- Seals the lid of a motor's terminal box against coolant spray, IP65.
- Datum: the middle of the box floor, x toward the cable entry.
- Floor: 83 x 63, corners R5, with a flat painted face.
- Lid: a flange 62 wide. Its inside is open to y ±27.4 and from x -35.9 to 38, except at the screws: the wall cuts off both rear corners at 45°, 10 along each side, and curves round the front screws at a radius of 7.4 about (37.5, ±26.5).
- Four M3 screws at (±37.5, ±26) pass through pads 6.4 across, which hold lid and floor exactly 1 mm apart. The screw holes are open to the outside below.
- The lid is opened when a cable is changed, and the seal is used again.
- 6,000 a year.

The gap is fixed at 1 mm by the pads, so the gasket only has to fill it with a light, even push. Closed-cell foam 1.5 mm thick is squeezed by a third; it takes up paint and casting errors under four small screws, and springs back when the lid is opened.

The screw holes lead outside, so the seal must pass inside them. All four corners are cut away by rounded squares, which clear the pads by 0.2 mm. The inner edge swings inward there to keep a band of foam beside each screw. Along the sides the band is 3.4 wide.

The outline is 82 x 61.6, a little inside the floor and flange, so no foam shows at the joint. A flat ring like this is cut in one stroke with a steel-rule die.

The model, in CadQuery:

```python
"""Lid gasket."""

import math
import cadquery as cq

GASKET_T = 1.5
BASE_L = 83
BASE_R = 5
PAD_D = 6.4
LID_SCREW_X, LID_SCREW_Y = 37.5, 26
LID_SCREWS = [(i * LID_SCREW_X, j * LID_SCREW_Y) for i in (-1, 1) for j in (-1, 1)]
LID_W = 60
LID_WALL = 2.6
LID_FLANGE_W = 62
LID_REAR = -38.5
ENTRY_FROM = 43


def polygon(corners, height):
    """A prism through corners (x, y); a third number is that corner's radius."""
    prism = cq.Workplane("XY").polyline([corner[:2] for corner in corners]).close().extrude(height)
    for x, y, *radius in corners:
        if radius:
            prism = prism.edges(cq.selectors.NearestToPointSelector((x, y, height / 2))).fillet(radius[0])
    return prism


gasket = (
    cq.Workplane("XY")
    .rect(BASE_L - 1, LID_FLANGE_W - 0.4)
    .extrude(GASKET_T)
    .edges("|Z")
    .fillet(BASE_R)
)

pads = (
    cq.Workplane("XY")
    .pushPoints([(x + math.copysign(3, x), y + math.copysign(3, y)) for x, y in LID_SCREWS])
    .rect(PAD_D + 6.4, PAD_D + 6.4)
    .extrude(GASKET_T)
    .edges("|Z")
    .fillet(PAD_D / 2 + 0.2)
)

half, rear, front = LID_W / 2 - LID_WALL, LID_REAR + LID_WALL, ENTRY_FROM - 5.5
side = [(front, half - 9, 1), (front - 7, half - 7, 3), (front - 9, half, 1), (rear + 10, half, 2), (rear, half - 10, 2)]
opening = polygon(side + [(x, -y, r) for x, y, r in side[::-1]], GASKET_T)

result = gasket.cut(pads).cut(opening)
```
